- Task: grip one end of a toothed drive belt under a carriage and set its tension.
- Heights count from the belt's tooth tips. The belt is 50 wide and 5.4 thick over its teeth, at 8 mm pitch.
- A toothed plate, 7 thick, lies under the belt, with 2 mm free below it. It has M6 threads 15 mm either side of its middle lengthwise and 31 either side across.
- The carriage's underside is 36.05 up. Its ribs leave a channel 76.4 wide.
- A boss stands at the channel's inner end, 34 wide and from 9 up to the underside, with an M8 thread on the centre line, 17 up. From the boss to the carriage's end there are 78 mm.
- The gap to the boss must be adjustable from 3 to 11 mm, to cover one tooth pitch.
- At its peak the drive moves the carriage with 1,900 N. The belt pulls away from the boss with that and the tension left in its slack run, which must stay taut.
- Two are needed each year, for a dry hall.

Set to 1,900 N, the belt keeps its slack run taut anywhere along the beam, and its tight run then reaches up to 3,800 N. It pulls about 13 mm below the M8 thread, so 3,800 N tries to tip the clamp with 50 N m. A pull screw alone would let it tilt. Three M6 set screws in a triangle therefore bear on the boss, two low and one high. The high one, 14 mm above the pull screw, takes about 3.6 kN of the tipping. The M8 screw holds both, 7.4 kN, about a third of the proof load in class 8.8.

The block is milled from 6061-T6, 56 x 76 x 36 mm, so it slides between the ribs with 0.2 mm each side. Under the carriage it has only 0.05 mm, but a block that comes out higher just sits lower, in the 2 mm below the plate. At the widest gap it still leaves room for the M8 head.

A channel 50.4 wide and 5.3 deep is 0.1 mm shallower than the belt, so four M6 screws squeeze the belt onto the toothed plate. The set screws have 18 mm of thread next to the boss. Wider holes behind let a key through from the carriage's open end.

The part in FreeCAD (millimetres):

```python
"""X belt clamp. Presses the belt's end on the toothed plate, and slides under the carriage. A screw draws it tight on three set screws, which take the belt's moment."""

import math
import FreeCAD as App
import Part
from FreeCAD import Vector

DOWN, LEFT = Vector(0, 0, -1), Vector(-1, 0, 0)
BOTH = (-1, 1)
CLEARANCE = {6: 6.6, 8: 9}  # ISO 273, medium
COUNTERBORE = {6: 11}
RAIL_20 = dict(top=30)
HTD_8M = dict(pitch=8, teeth=25, back=1.55, land=0.68, depth=3.2)
SHOULDER_H = 2.5

height, axis = 100, 66
grip_l, grip_h, grip_t, grip_screw, grip_screw_l = 56, 36, 7, 6, 35
pull, stop, stop_y = 8, 6, 11
belt_w, grip_w = 50, 76

radius = HTD_8M["pitch"] * HTD_8M["teeth"] / math.tau
tips = radius - HTD_8M["land"] - HTD_8M["depth"]
under, seat = height + SHOULDER_H + 0.5, height + RAIL_20["top"]
grip_z, pull_z = axis + tips, under + pull


def block(x0, x1, y0, y1, z0, z1):
    return Part.makeBox(x1 - x0, y1 - y0, z1 - z0, Vector(x0, y0, z0))


def drill(shape, points, way, d, depth):
    return shape.cut([Part.makeCylinder(d / 2, depth, p, way) for p in points])


def counterbore(shape, points, way, m, through, grip):
    shape = drill(shape, points, way, CLEARANCE[m], through)
    return drill(shape, points, way, COUNTERBORE[m], through - grip)


def grid(dx, dy, z=0):
    return [Vector(i * dx / 2, j * dy / 2, z) for i in BOTH for j in BOTH]


def grip_holes(z):
    return grid(grip_l / 2 + 2, belt_w + 2 * grip_screw, z)


def stop_holes(x):
    """Two below the pull screw and one above it."""
    low = under + (stop + 1) / 2 - grip_z
    return [Vector(x, j * stop_y, low) for j in BOTH] + [Vector(x, 0, seat - 5 - grip_z)]


half = grip_l / 2
clamp = block(-half, half, -grip_w / 2, grip_w / 2, 0, grip_h)
clamp = clamp.cut(block(-half, half, -belt_w / 2 - 0.2, belt_w / 2 + 0.2,
                        0, round(HTD_8M["back"] + HTD_8M["land"] + HTD_8M["depth"] - 0.1, 1)))
clamp = counterbore(clamp, grip_holes(grip_h), DOWN, grip_screw, grip_h, grip_screw_l - grip_t)
clamp = drill(clamp, [Vector(half, 0, pull_z - grip_z)], LEFT, CLEARANCE[pull], grip_l)
clamp = drill(clamp, stop_holes(half), LEFT, stop, grip_l)
clamp = drill(clamp, stop_holes(half), LEFT, CLEARANCE[stop], grip_l - 3 * stop)

result = clamp.removeSplitter()
Part.show(result)
```
